- Datum: middle of the rail's underside.
- Crossbar at the front of a small robot's chassis; it takes the front caster's push into the frame.
- Behind it, two 20 x 20 frame bars butt against its rear face, centred 50 to each side and 10 up. Their ends are tapped M5, 15 deep.
- Below, a 25 mm round column over the caster bears on the underside at the datum; its top is tapped M5, 13 deep.
- Screws in stock: flanged M5 x 30.
- Worst case: the robot's full 196 N upward through the column.
- Indoors, dry. 15 a year.

The frame bars behind are 20 x 20, so the same slotted aluminium profile does here: sawn to 120 mm, it covers both bars' full width and needs only three cross holes.

Two 5.5 mm holes run fore and aft, 10 mm from each end, and one runs vertically in the middle. An M5 x 30 screw passes the 20 mm bar and leaves 10 mm in the thread beyond. The holes follow the 6.2 mm slots, so the drill takes metal only from the core; the flanged heads bear on the slot's lips.

With 196 N in the middle of a 100 mm span the bending moment is 196 x 100 / 4 = 4,900 N mm. The corners and lips alone give about 650 mm³, so the stress is near 8 MPa. Stiffness and strength are no concern; a smaller bar would only spoil the joint faces.

The part in build123d (millimetres):

```python
"""Front rail, drawn along z from the centre of one sawn end: x points to the rear, y up. The brief's datum is at (0, -10, 60)."""

from build123d import *

BAR, SLOT_W, SLOT_LIP, SLOT_ROOM, CORE_W, CORE_HOLE, END_THREAD = 20, 6.2, 1.8, 11, 7.8, 4.2, 15
STUB_X = 50
FRONT_RAIL_L = 2 * STUB_X + BAR
CLEAR = {2: 2.4, 2.5: 2.9, 3: 3.4, 4: 4.5, 5: 5.5, 8: 8.5}  # clearance holes
SIDES = (-1, 1)
UNDER = (Align.CENTER, Align.CENTER, Align.MAX)
CUT = Mode.SUBTRACT
UP = (0, 0, 1)
DOWN = (0, 0, -1)
BACK = (0, 1, 0)
LEFT = (1, 0, 0)


def facing(point, way=UP):
    """A place whose z axis points that way."""
    return Location(Plane(origin=point, z_dir=way))


def holes(places, d, depth):
    """Flat-bottomed holes into the part being built, each down from its place."""
    with Locations(*places):
        Cylinder(d / 2, depth, align=UNDER, mode=CUT)


def bar_outline():
    half, web = BAR / 2, 1.06
    lip, core = half - SLOT_LIP, CORE_W / 2
    right = [(half - 1, half), (SLOT_W / 2, half), (SLOT_W / 2, lip), (SLOT_ROOM / 2, lip), (SLOT_ROOM / 2, SLOT_ROOM / 2 + web), (core - web, core)]
    side, points = right + [(-x, y) for x, y in reversed(right)], []
    for _ in range(4):
        points += side
        side = [(-y, x) for x, y in side]
    return points


def bar(length, along_x=(), along_y=()):
    """With cross holes for M5 at those lengths; without any, both ends are tapped M5."""
    with BuildPart() as p:
        with BuildSketch():
            Polygon(*bar_outline(), align=None)
            Circle(CORE_HOLE / 2, mode=CUT)
        extrude(amount=length)
        if along_x or along_y:
            holes([facing((BAR / 2, 0, z), LEFT) for z in along_x] + [facing((0, BAR / 2, z), BACK) for z in along_y], CLEAR[5], BAR)
        else:
            holes([facing((0, 0, 0), DOWN), facing((0, 0, length))], 5, END_THREAD)
    return p.part


FRONT_RAIL_HOLES = [FRONT_RAIL_L / 2 + s * STUB_X for s in SIDES], [FRONT_RAIL_L / 2]

result = bar(FRONT_RAIL_L, *FRONT_RAIL_HOLES)
```
